A robot's limb bolts to this planet carrier, which delivers 72 N·m at peak and bears 20 N·m of tilt. With the limb's seat as datum and rearwards positive (mm), the limb brings six M4 screws from 30° on a 30 circle and a 22 pilot up to 3 long, and takes three 4 mm dowels, which are pressed into the carrier from 60° on the same circle and stand out by 2.5; a bearing of 40 bore with thin rings lies at 2.5–7.5, held by a ring nut of 39 × 0.5 thread in front. Behind it three planets, 22 across and 10 wide with a 0.2 washer at each end, run on 6 mm pins at radius 15.75 from 0°, a sun of 12.3 across reaches forwards to 8.9, and a back plate of 43.5 seats at 19.5 with three M2.5 screws at radius 18 from 60° and three 2 mm spring pins at radius 18.6 from 73.5°. It warms by up to 60 K, and 1,500 are needed a year.

The thin bearing ring settles the material. An aluminium seat of 40 mm would outgrow it by 0.028 mm over 60 K and take up its play, while a steel one keeps the 0.004 mm press it was given. 42CrMo4 also suits the fine thread and the pins, which bear 1,520 N each and leave only 1.25 mm of wall under the bearing.

Bearing seat, thread and the 22 mm pilot bore are turned in one chucking, so the limb runs true. Posts and pin holes are milled and reamed from the rear. The three posts fill the gaps between the planets with 0.8 mm of room, and leave 10.6 mm between carrier and back plate, so the planets have 0.2 mm of end play.

A 19 mm pocket clears the sun's end and leaves a 1.5 mm floor, which keeps the grease in. The three dowels carry the torque at 1,600 N each, or 127 MPa in shear, and the M4 screws only clamp.

CAD program (CadQuery, mm):

```python
"""Output carrier.

Z runs forwards and the limb's seat is at 64.5, so a place in the brief is 64.5 - Z.
Angles run anticlockwise as seen from the limb.
"""

import math
import cadquery as cq

LENGTH = 67
LEAD_IN = 0.3
PRESS = 0.02
PITCH = {2: 0.4, 2.5: 0.45, 3: 0.5, 4: 0.7}
OUTPUT_BEARING, OUTPUT_BEARING_AT = (40, 51, 5), 57
JOURNAL_PRESS = 0.004  # in the output bearing, whose thin rings bear no more
MODULE_2 = 0.7
SUN_2 = 15
PLANET_2 = 30
SHIFT = 0.3
ORBIT_2 = MODULE_2 * (SUN_2 + PLANET_2) / 2
WASHER_T = 0.2
END_PLAY = 0.2
CAGE_2 = (6, 9, 10)
ROOM_2 = (45, 45 + CAGE_2[2] + 2 * WASHER_T + END_PLAY)
CARRIER_2_D, POST_2_R, POST_2_SCREW_R, CARRIER_2_POCKET_D, CARRIER_2_POCKET_END = 43.5, 14.5, 18, 19, 60
PIN_2_Z = (42.7, 59.1)
KEY_2, KEY_2_AT, KEY_2_R, KEY_2_ANGLE = (2, 6), 42.7, 18.6, 73.5
OUTPUT_FACE, OUTPUT_PCD, OUTPUT_THREAD_DEPTH, OUTPUT_PILOT_D, OUTPUT_PILOT_DEPTH = 64.5, 30, 5.5, 22, 3
OUTPUT_DOWEL_D, OUTPUT_DOWEL_L = 4, 8
NUT_THREAD = 39
NUT_RELIEF_D = 38.2
NUT_RELIEF_Z = (60.9, 61.9)


def polar(r, angle):
    return r * math.cos(math.radians(angle)), r * math.sin(math.radians(angle))


def pattern(r, count, first=0):
    return [polar(r, first + 360 * k / count) for k in range(count)]


PINS_2, POST_2_SCREWS, KEYS_2 = pattern(ORBIT_2, 3), pattern(POST_2_SCREW_R, 3, 60), pattern(KEY_2_R, 3, KEY_2_ANGLE)
OUTPUT_HOLES, OUTPUT_DOWELS = pattern(OUTPUT_PCD / 2, 6, 30), pattern(OUTPUT_PCD / 2, 3, 60)
M2_5_THREAD_DEPTH = 6.5


def chamfered(points):
    """The corners of a closed half section; a third number on a corner is its chamfer."""
    out = []
    for k, (r, z, *c) in enumerate(points):
        for other in (points[k - 1], points[(k + 1) % len(points)]) if c else ():
            share = c[0] / math.dist((r, z), other[:2])
            out.append((r + (other[0] - r) * share, z + (other[1] - z) * share))
        if not c:
            out.append((r, z))
    return out


def turned(points):
    return cq.Workplane("XZ").polyline(chamfered(points)).close().revolve(360, (0, 0, 0), (0, 1, 0))


def holes(body, places, d, start, end, mouth=0, point=0):
    """Holes from start to end, with a chamfer at the mouth and the drill's point beyond the end."""
    way = math.copysign(1, end - start)
    rim = [(d / 2 + mouth, start), (d / 2, start + way * mouth)] if mouth else [(d / 2, start)]
    drill = turned([(0, start), *rim, (d / 2, end), (0, end + way * point)])
    for x, y in places:
        body = body.cut(drill.translate((x, y, 0)))
    return body


def drill_point(d):
    return d / 2 / math.tan(math.radians(70))


def tap_drill(size):
    return size - PITCH[size]


def blind_threads(body, places, size, start, end):
    """Tapped from start to end, and drilled two pitches deeper."""
    body = holes(body, places, size, start, end)
    return holes(body, places, tap_drill(size), start, end + math.copysign(2 * PITCH[size], end - start), point=drill_point(tap_drill(size)))


def key_holes(body, places, key, start, end):
    """Drilled for spring pins."""
    return holes(body, places, key[0], start, end + math.copysign(0.2, end - start), point=drill_point(key[0]))


def tip_d(module, teeth, shift=0):
    return module * (teeth + 2 + 2 * shift)


def posts(inner_r, outer_d, pins, planet_d, room, start, end):
    """The three posts that stand between the planets of a carrier."""
    plane = cq.Workplane("XY", origin=(0, 0, start))
    planets = plane.pushPoints(pins).circle(planet_d / 2 + room).extrude(end - start)
    return (
        plane.circle(outer_d / 2).circle(inner_r).extrude(end - start)
        .cut(planets)
        .edges("|Z").fillet(1)
    )


OUTPUT_SEAT_D = OUTPUT_BEARING[0] + JOURNAL_PRESS
CARRIER_2_PROFILE = [(0, ROOM_2[1]), (CARRIER_2_D / 2, ROOM_2[1]), (CARRIER_2_D / 2, OUTPUT_BEARING_AT), (OUTPUT_SEAT_D / 2, OUTPUT_BEARING_AT),
                     (OUTPUT_SEAT_D / 2, NUT_RELIEF_Z[0], LEAD_IN), (NUT_RELIEF_D / 2, NUT_RELIEF_Z[0]), (NUT_RELIEF_D / 2, NUT_RELIEF_Z[1]), (NUT_THREAD / 2, NUT_RELIEF_Z[1]),
                     (NUT_THREAD / 2, OUTPUT_FACE, 0.4), (OUTPUT_PILOT_D / 2, OUTPUT_FACE, LEAD_IN), (OUTPUT_PILOT_D / 2, OUTPUT_FACE - OUTPUT_PILOT_DEPTH),
                     (0, OUTPUT_FACE - OUTPUT_PILOT_DEPTH)]

carrier = turned(CARRIER_2_PROFILE)
carrier = carrier.union(posts(POST_2_R, CARRIER_2_D, PINS_2, tip_d(MODULE_2, PLANET_2, -SHIFT), 0.8, *ROOM_2))
carrier = holes(carrier, [(0, 0)], CARRIER_2_POCKET_D, ROOM_2[1], CARRIER_2_POCKET_END)
carrier = holes(carrier, PINS_2, CAGE_2[0] - PRESS, ROOM_2[1], PIN_2_Z[1] + 0.5, mouth=LEAD_IN)
carrier = blind_threads(carrier, POST_2_SCREWS, 2.5, ROOM_2[0], ROOM_2[0] + M2_5_THREAD_DEPTH)
carrier = key_holes(carrier, KEYS_2, KEY_2, ROOM_2[0], KEY_2_AT + KEY_2[1])
carrier = blind_threads(carrier, OUTPUT_HOLES, 4, OUTPUT_FACE, OUTPUT_FACE - OUTPUT_THREAD_DEPTH)
carrier = holes(carrier, OUTPUT_DOWELS, OUTPUT_DOWEL_D - PRESS, OUTPUT_FACE, LENGTH - OUTPUT_DOWEL_L - 0.6, mouth=LEAD_IN)

result = carrier
```
